A microscope slides along a rail by hand and is locked by a long M6 screw whose tip presses on the fixed arm. This part is what the operator's fingers turn. Distances run back from the screw's front end, in the locked position.

- The screw is stainless steel, threaded M6 over its last 20 mm. The part stays on it for good.
- The 16 mm square bar that guides the screw ends 12 mm back. The part must not touch it before the tip bites.
- A focus knob beside the screw comes within 14 mm of the screw's axis, its front 14.5 mm back.
- Needed thrust is 133 N, to resist a 20 N push on the microscope. Finger force at the rim: 15 N at most.
- One turn releases the lock. Used several times a shift, indoors.
- 60 a year.

For 133 N on an M6 screw the torque is about 0.2 x 133 x 6 = 160 N mm. At a 14 mm radius that takes 11 N at the rim, inside the 15 N allowed, so the knob is 28 mm in diameter. A knurl gives the fingers grip.

It is 10 mm long and sits flush with the screw's end. That leaves 2 mm to the guide bar, so the tip always meets the arm first, and keeps the rim 4.5 mm in front of the focus knob.

The rim is 8 mm wide. A 10 mm boss adds the last 2 mm, so the M6 thread runs the full 10 mm. Thread adhesive holds it: 160 N mm at a 3 mm radius is 53 N over 188 mm², or 0.3 MPa.

Brass C360 turns, taps and knurls cleanly in one lathe setting and needs no coating.

CAD program (OpenSCAD, mm):

```openscad
// Lock knob. z runs forward from the screw's tip; the screw's front end is at z = LOCK_L.
// The rim is to be knurled; the knurl is not drawn.

$fn = 96;

LOCK_L = 125;
LOCK_KNOB_D = 28;

r = LOCK_KNOB_D / 2;
seat = LOCK_L - 10;
bore_r = 3;
neck_r = 5;
fillet_r = 1;

// Outline of (radius, z) revolved about z.
rotate_extrude()
    polygon(concat(
        [
            [bore_r, seat],
            [r, seat],
            [r, LOCK_L - 3],
            [r - 1, LOCK_L - 2],
            [neck_r, LOCK_L - 2]
        ],
        // rounded top edge of the neck
        [for (i = [0 : $fn / 4])
            let (a = i * 360 / $fn)
            [neck_r - fillet_r + fillet_r * cos(a),
             LOCK_L - fillet_r + fillet_r * sin(a)]],
        [[bore_r, LOCK_L]]
    ));
```
